- Job: inner frame of a small quadcopter. It guides the battery from above and carries the electronics.
- Datum: centreline, midway between the rotors, level with the soles of the front legs; x left, y aft, z up, in mm.
- It stands on four hull posts, 3.8 across, at (±6, -46.5) up to z = 43.6 and (±13.5, 41.5) up to z = 49.6.
- The battery, 33.6 wide, slides in from the tail, climbing 22° forward. Its top front edge stops at y = -29.6, z = 55.9.
- The battery's plug is soldered to the main board and stands square to the battery. Its ears, 22 across, 6.5 high and 2 thick, centred at y = -34.6, z = 51.8, must take the plugging force off the solder.
- Board holes: main (±12.2, -38) and (±12.2, 24); video (±12.8, -52.5); tail (±7.4, 34.2), underside at z = 58.9.
- Two upright antennas, 22 long, belong above the main board's level.
- Two sensor boards, 12 long, 11 high and 1 thick, stand upright at x = ±17.1, y = -3.5, from z = 59.
- A bow of spring strip, 0.5 x 3.5, holds each pair of arms open or folded. This part carries the rear bow at (±17.3, 29.8), z = 63.6 to 67.1, against 13 N. It keeps the front bow, whose top is at z = 41.1, from rising at (±12.2, -37).
- The front motors' wires and plugs come up through the deck at (±13.6, -46.3), and the wires must be kept down, clear of the front bow. All four motors' wires are tied to this part with 1.8 mm cable ties.
- Tapping screws, driven from above: 1.7 x 6 with 3.2 heads into the posts, 1.4 x 4 for the boards.
- Room: 39 wide, y from -58 to 46.
- Quantity: 60,000 a year.

Everything hangs from or stands on one flat deck, so a single ABS moulding does the job, parted under the deck with ribs drafted 0.5°. The deck is 37.6 x 100 x 1.1 mm. Its underside is at z = 56.3, which clears the battery's highest edge by 0.4 mm and keeps the boards low.

Below it, two rails at x = ±12 form the battery's roof with 0.3 mm of play, and they slope open toward the tail. Side guides reach down to z = 43, and their mouths flare by 8° so that the cartridge finds its way in.

Two blocks under the deck hold the plug's ears in pockets with 1.6 mm walls and 0.05 mm of play. The pockets run square to the battery, 22° from upright, so they are cored partly from above and partly from below.

Four screw wells reach down and fit over the hull's posts. Bosses bring the main board to z = 60 and the video board to z = 69. Two ribbed masts rise to z = 82 for the antennas. Slotted posts on the deck carry the rear bow, and fingers under it keep the front one down. A blade on each side holds the front motors' wires below that bow.

The model, in FreeCAD:

```python
"""Chassis. Deck over the battery: the tunnel's roof rails hang under it, the boards stand on it"""

import math
import FreeCAD as App
import Part
from FreeCAD import Vector

WALL = 1.1
THIN = 1.0
RIB = 1.0
DRAFT, PIN_DRAFT = 1.0, 0.6
LEAD_IN = 0.3
FIT = 0.2
BIG_HOLE = 1.9
BIG_BOSS = 3.8
BIG_WELL = 3.7
SMALL_LENGTH = 4
SMALL_PILOT = 1.1
SMALL_BOSS = 3.1
SEAT, PILOT_DEPTH = 1.2, 0.6  # plastic under a shell screw's head; how far a boss enters its socket
PORT = (-3.5, 66)


class Hinge:
    def __init__(self, pivot, aft):
        self.pivot = pivot  # of the left arm, just under its root
        self.aft = aft  # 1: the open arm points aft, -1: forward


FRONT = Hinge((26.5, -44, 34.5), -1)
REAR = Hinge((28.5, 37, 60.5), 1)
ARM_ROOT = 6.5
ARM_PLAY = 0.2
ARM_TOP = ARM_ROOT + ARM_PLAY
EYE_R = 5.5
WIRE_GAP_TOP = -3.7
BOW_THICK, BOW_WIDTH, BOW_R, BOW_REACH, BOW_FLANK, BOW_NOSE, BOW_SLANT = 0.5, 3.5, 2, 7.5, 3.3, 40, 4
BOW_POST = 11.2
BOW_SLOT = 0.9
BOW_Z = ARM_TOP + WIRE_GAP_TOP + 0.1
BOW_KEEPER, BOW_POST_WIDE, BOW_POST_WALL = 12.2, 2.6, 2.8  # the wall that takes the bow's 13 N bears 6 MPa
NOTCH_SEATED = 0.66
BATTERY_AT, BATTERY_RISE = (0, 28.7, 16), 22
PACK_HALF = 16.8
PACK_LOW = 15.2
PACK_PLAY = 0.3
ROOF_RAMP, ROOF_SLOPE = -36, 30  # where the chassis' roof rails begin to open toward the mouth
SOCKET = (17, 7, 6.5)
CONTACT_Z = 9.5
PLUG_EARS = (-73.1, -71.1)
PLUG_EAR_HALF = 11
POCKET_WALL = 1.6
POCKET_PLAY = 0.05
BOARD = 1.0
DECK_Z, DECK_HALF, DECK_Y = 56.3, 18.8, (-55, 45)
DECK_WINDOWS = [(0, -18.5, SOCKET[0] + 0.4, 45), (0, 18, 20, 22), (13.6, -46.3, 6.6, 8), (-13.6, -46.3, 6.6, 8), (0, -51.6, 8, 3.6)]
GUIDE, GUIDE_FLARE = (-29, -11, 43), (7, 8)  # the cartridge's side guides: from and to y, lower edge; length and angle of their mouths
WIRE_GUARD, WIRE_GUARD_Z = (17.7, -45.8, 7.6), 34.6  # x, y and width of the blade that keeps the front motor wires down, clear of the detent spring; its lower edge
TIE_BAR = 2.6
TIE_BAND = (1.8, 0.7)
FRONT_TIE = (16.9, -45.8, 60)
REAR_TIE = (13.6, 35.5, DECK_Z + WALL)
CHASSIS_SCREWS = [(6, -46.5, 43), (-6, -46.5, 43), (13.5, 41.5, 49), (-13.5, 41.5, 49)]
MAIN_AT = (0, -7, 60)
MAIN_SCREWS = [(x, y) for y in (-31, 31) for x in (-12.2, 12.2)]
VIDEO_AT = (0, -46.5, 69)
VIDEO_SCREWS = [(-12.8, -6), (12.8, -6)]
TAIL_AT = (0, 38, 58.9)
TAIL_SCREWS = [(-7.4, -3.8), (7.4, -3.8)]
SENSOR_BOARD, SENSOR_X, SENSOR_Z = (12, 11), 16.6, 59
ANTENNA = (3, 22, 0.8)
MAST = (16.2, -18, 82)
MAST_DRAFT = 0.5
BATTERY = App.Placement(Vector(*BATTERY_AT), App.Rotation(Vector(1, 0, 0), -BATTERY_RISE))


def tan(angle):
    return math.tan(math.radians(angle))


def polar(radius, angle):
    return radius * math.cos(math.radians(angle)), radius * math.sin(math.radians(angle))


def both(shape):
    """A feature of the left side and its twin on the right."""
    return [shape, Part.makeCompound([shape]).mirror(Vector(0, 0, 0), Vector(1, 0, 0))]


def place(x, y, z=0.0, turn=0.0):
    return App.Placement(Vector(x, y, z), App.Rotation(Vector(0, 0, 1), turn))


def outline(points, z):
    corners = [Vector(x, y, z) for x, y in points]
    return Part.makePolygon(corners + corners[:1])


def rectangle(x, y, z, wide, long, corner=0.0):
    dx, dy = wide / 2 - corner, long / 2 - corner
    centers = [(x + dx, y + dy), (x - dx, y + dy), (x - dx, y - dy), (x + dx, y - dy)]
    if not corner:
        return outline(centers, z)
    arcs = [Part.makeCircle(corner, Vector(cx, cy, z), Vector(0, 0, 1), 90 * i, 90 * i + 90) for i, (cx, cy) in enumerate(centers)]
    edges = []
    for arc, following in zip(arcs, arcs[1:] + arcs[:1]):
        edges += [arc, Part.makeLine(arc.Vertexes[-1].Point, following.Vertexes[0].Point)]
    return Part.Wire(edges)


def across(points, x0=-60, x1=60):
    """A side profile (y, z), extruded from x0 to x1."""
    corners = [Vector(x0, y, z) for y, z in points]
    return Part.Face(Part.makePolygon(corners + corners[:1])).extrude(Vector(x1 - x0, 0, 0))


def block(x0, x1, y0, y1, z0, z1):
    return Part.makeBox(x1 - x0, y1 - y0, z1 - z0, Vector(x0, y0, z0))


def peg(root, tip, d, draft=PIN_DRAFT):
    """A boss or core pin: d across at its tip, thicker toward its root."""
    root = Vector(*root)
    way = Vector(*tip) - root
    if not draft:
        return Part.makeCylinder(d / 2, way.Length, root, way)
    return Part.makeCone(d / 2 + way.Length * tan(draft), d / 2, way.Length, root, way)


def bore(start, end, d):
    return peg(start, end, d, 0)


def pilot(mouth, floor, d):
    """A cored hole for a tapping screw: d across halfway down."""
    return peg(mouth, floor, d - (Vector(*floor) - Vector(*mouth)).Length * tan(DRAFT), DRAFT)


def pad(x, y, wide, long, root, tip, corner=0.0, draft=PIN_DRAFT):
    """A rib or pocket: wide x long at its tip, larger toward its root."""
    grow = abs(tip - root) * tan(draft)
    wires = [rectangle(x, y, level, wide + 2 * more, long + 2 * more, corner + more if corner else 0.0) for level, more in ((root, grow), (tip, 0))]
    return Part.makeLoft(wires, True, True)


def faceted(facets):
    """What lies behind all facets (point, outward normal)."""
    solid = block(-130, 130, -130, 130, -130, 130)
    for point, normal in facets:
        solid = solid.cut(Part.makeCylinder(600, 600, point, normal))
    return solid


def in_battery(x, y, z):
    return BATTERY.multVec(Vector(x, y, z))


INTO_BAY, UP_BAY = Vector(0, *polar(-1, -BATTERY_RISE)), Vector(0, *polar(1, 90 - BATTERY_RISE))


def bow_line(hinge):
    """Corners of the middle of a bow's left half, from the kink of its back to the end of its nose; the pivots lie on y = 0."""
    tip = hinge.pivot[0] - EYE_R + NOTCH_SEATED - BOW_THICK / 2 + (BOW_R + BOW_THICK / 2) * (1 / math.cos(math.radians(BOW_NOSE)) - 1)
    along, back = polar(BOW_FLANK, BOW_NOSE)
    return [(0, (tip - back) * tan(BOW_SLANT) - BOW_REACH), (tip - back, -BOW_REACH), (tip - back, -along), (tip, 0), (tip - back, along)]


def bow_place(hinge):
    return place(0, hinge.pivot[1], hinge.pivot[2] + BOW_Z, 90 - 90 * hinge.aft)


def on_bow(hinge, x):
    """A place on the bow's back, on the aircraft's left: y toward the noses."""
    x *= hinge.aft
    return bow_place(hinge) * place(x, bow_line(hinge)[0][1] - abs(x) * tan(BOW_SLANT), 0, -hinge.aft * BOW_SLANT)


def bow_post(hinge, foot):
    """Slotted post: the bow's back bears on one wall, and is free to slide along it"""
    post = pad(0, (BOW_THICK - BOW_SLOT) / 2, BOW_POST_WIDE, BOW_SLOT + 2 * BOW_POST_WALL, foot - hinge.pivot[2] - BOW_Z, BOW_WIDTH, 0.5)
    post = post.cut(block(-2, 2, BOW_THICK / 2 - BOW_SLOT, BOW_THICK / 2, 0, 5))
    rims = [e for e in post.Edges if abs(e.CenterOfMass.z - BOW_WIDTH) < 1e-4 and abs(e.CenterOfMass.y) < BOW_SLOT]
    post = post.makeChamfer(LEAD_IN, rims)
    return post.transformed(on_bow(hinge, hinge.pivot[0] - BOW_POST).toMatrix())


def bow_keeper(hinge, root):
    """A finger that keeps the bow down in its slots"""
    return pad(0, 0, WALL, 2.4, root, BOW_WIDTH + FIT + 0.1).transformed(on_bow(hinge, BOW_KEEPER).toMatrix())


def plug_slot():
    """The way of the battery plug's ears, square to the bay: the part that is cored from above, and the part cored from below"""
    fore, aft = PLUG_EARS[0] - POCKET_PLAY, PLUG_EARS[1] + POCKET_PLAY

    def at(y, up):
        point = in_battery(0, y, CONTACT_Z - SOCKET[2] / 2 + up)
        return point.y, point.z

    foot, knee, top = at(aft, 0), at(fore, (aft - fore) / tan(BATTERY_RISE) - 0.3), at(aft, 12)
    parts = ([foot, top, (knee[0] - 0.1, top[1]), knee], top[1], foot[1]), ([foot, knee, at(fore, -1), at(aft, -1)], foot[1] - 1, knee[1])
    return [across(points).common(pad(0, foot[0], 2 * (PLUG_EAR_HALF + POCKET_PLAY), 20, root, tip, draft=0.5)) for points, root, tip in parts]


def plug_pocket():
    """The block under the deck that one ear sits in"""
    floor, (back, front) = CONTACT_Z - SOCKET[2] / 2, PLUG_EARS
    inner, outer = SOCKET[0] / 2 + 0.3, PLUG_EAR_HALF + POCKET_WALL
    fore, corner = in_battery(0, back - POCKET_WALL, floor).y, in_battery(0, front + POCKET_WALL, floor)
    pocket = pad((inner + outer) / 2, fore + 6, outer - inner, 12, DECK_Z + 0.5, corner.z, draft=0.5)
    return pocket.common(faceted([(corner, way * -1) for way in (INTO_BAY, UP_BAY)]))


def wire_guard():
    """Its lower edge is round, as the wires slide under it"""
    x, y, wide = WIRE_GUARD
    guard = pad(x, y, RIB, wide, DECK_Z + 0.5, WIRE_GUARD_Z, draft=0.5)
    return guard.makeFillet(0.45, [e for e in guard.Edges if abs(e.CenterOfMass.z - WIRE_GUARD_Z) < 1e-4 and e.Length > 2 * RIB])


top = DECK_Z + WALL
stands = [(x + at[0], y + at[1], at[2]) for at, screws in ((MAIN_AT, MAIN_SCREWS), (VIDEO_AT, VIDEO_SCREWS), (TAIL_AT, TAIL_SCREWS)) for x, y in screws]

deck = Part.Face(rectangle(0, sum(DECK_Y) / 2, DECK_Z, 2 * DECK_HALF, DECK_Y[1] - DECK_Y[0], 3)).extrude(Vector(0, 0, WALL))
windows = [rectangle(x, y, DECK_Z, wide, long, 1.5) for x, y, wide, long in DECK_WINDOWS]
windows += [rectangle(x + side * (TIE_BAR + 1.2) / 2, REAR_TIE[1], DECK_Z, 1.2, TIE_BAND[0] + 0.6) for x in (REAR_TIE[0], -REAR_TIE[0]) for side in (1, -1)]
deck = deck.cut([Part.Face(window).extrude(Vector(0, 0, WALL)) for window in windows])

roof = PACK_LOW + PACK_PLAY
rail = pad(12, -2, RIB, 52, DECK_Z + 0.5, 38, draft=0.5).common(
    faceted([(in_battery(0, ROOF_RAMP, roof), Vector(0, *polar(-1, 90 - BATTERY_RISE + slope))) for slope in (0, ROOF_SLOPE)]))

# a rib under each edge, tied to the screw wells; a deep length of it guides the cartridge, and flares toward the mouth
edge, (front_x, front_y, _), (rear_x, rear_y, _) = PACK_HALF + PACK_PLAY + 0.6, *CHASSIS_SCREWS[::2]
cross = front_y + 4.9
(first, last, low), (flare, angle) = GUIDE, GUIDE_FLARE
guide = pad(edge, (first + last) / 2, RIB, last - first, DECK_Z + 0.5, low, draft=0.5)
mouth = pad(RIB / 2, flare / 2, RIB, flare, DECK_Z, low, draft=0.5).transformed(place(edge - RIB / 2, last, 0, -angle).toMatrix())
mast = pad(MAST[0], MAST[1], WALL, ANTENNA[0] + 1.4, top - 0.5, MAST[2], draft=MAST_DRAFT).fuse(
    pad(MAST[0] + 1.1, MAST[1], 2.2, RIB, top - 0.5, MAST[2] - 12, draft=MAST_DRAFT))
levels = []
for z, half in ((DECK_Z + 0.5, RIB / 2 + 3.5 * tan(0.5)), (DECK_Z - 3, RIB / 2)):
    levels.append(outline([
        (front_x - half, front_y - half), (front_x + half, front_y - half),
        (front_x + half, cross - half), (edge + half, cross - half),
        (edge + half, rear_y + half), (rear_x - half, rear_y + half),
        (rear_x - half, rear_y - half), (edge - half, rear_y - half),
        (edge - half, cross + half), (front_x - half, cross + half)], z))
rib = Part.makeLoft(levels, True, True)
tie_bar = pad(FRONT_TIE[0] + WALL / 2, FRONT_TIE[1], WALL - 0.04, TIE_BAR - 0.04, top, FRONT_TIE[2] + 2.2, draft=0.5)
bows = [bow_post(REAR, top - 0.5), bow_keeper(FRONT, DECK_Z + 0.5 - FRONT.pivot[2] - BOW_Z)]
slots = [pad(SENSOR_X + BOARD / 2, PORT[0] + side * (SENSOR_BOARD[0] / 2 + 0.15), 3.3, 2.1, top - 0.5, SENSOR_Z + 3) for side in (1, -1)]

features = [twin for feature in (rail, guide, mouth, rib, tie_bar, wire_guard(), plug_pocket(), mast, *bows, *slots) for twin in both(feature)]
features += [peg((x, y, DECK_Z + 0.5), (x, y, z), BIG_WELL + 2 * THIN) for x, y, z in CHASSIS_SCREWS]
features += [peg((x, y, top - 0.5), (x, y, z), SMALL_BOSS) for x, y, z in stands]
features += [peg((x, y, top - 0.5), (x, y, DECK_Z - 1), SMALL_BOSS) for x, y, z in stands if z < MAIN_AT[2]]

holes = [pilot((x, y, z), (x, y, max(z - SMALL_LENGTH, DECK_Z - 1)), SMALL_PILOT) for x, y, z in stands]
for x, y, z in CHASSIS_SCREWS:
    holes += [peg((x, y, top + 1), (x, y, z + PILOT_DEPTH + SEAT), BIG_WELL), bore((x, y, z), (x, y, top), BIG_HOLE), peg((x, y, z - 1), (x, y, z + PILOT_DEPTH), BIG_BOSS + FIT, 5)]
slot = pad(SENSOR_X + BOARD / 2, PORT[0], BOARD + FIT, SENSOR_BOARD[0] + FIT + 0.1, 70, SENSOR_Z, draft=0)

result = deck.fuse(features).cut([*holes, *both(slot), *plug_slot()]).removeSplitter()
Part.show(result)
```
